A drone's satellite and compass unit, a 21 g plastic disc with a flat underside 48 mm across, has to be fixed centrally on a round aluminium seat 30 mm across at the top of a mast. This part joins the two, once, at assembly: the disc must keep its heading, and must stay on when the mast is folded level for packing and in a crash at 17 times its weight. 600 are needed a year, for outdoor use in dry weather.

The crash load is 0.021 × 9.81 × 17 = 3.5 N. Over a 30 mm circle, 707 mm², that is only 5 kPa, so adhesive is enough. Screws would need threads in the bought unit's thin case.

The part is therefore self-adhesive foam, sticky on both faces. Foam 1 mm thick follows small unevenness in the moulded underside, so the whole area bonds. It is also thin enough that the disc does not rock.

The 30 mm diameter uses all of the seat, and its edge shows the assembler when the pad is central. A plain disc has no wrong way round. It is cut from sheet with a simple steel-rule die.

The part in FreeCAD (millimetres):

```python
"""Disc pad."""

import FreeCAD as App
import Part
from FreeCAD import Vector

TAPE_T = 1
SEAT_D = 30

result = Part.makeCylinder(SEAT_D / 2, TAPE_T, Vector(0, 0, 0))
Part.show(result)
```
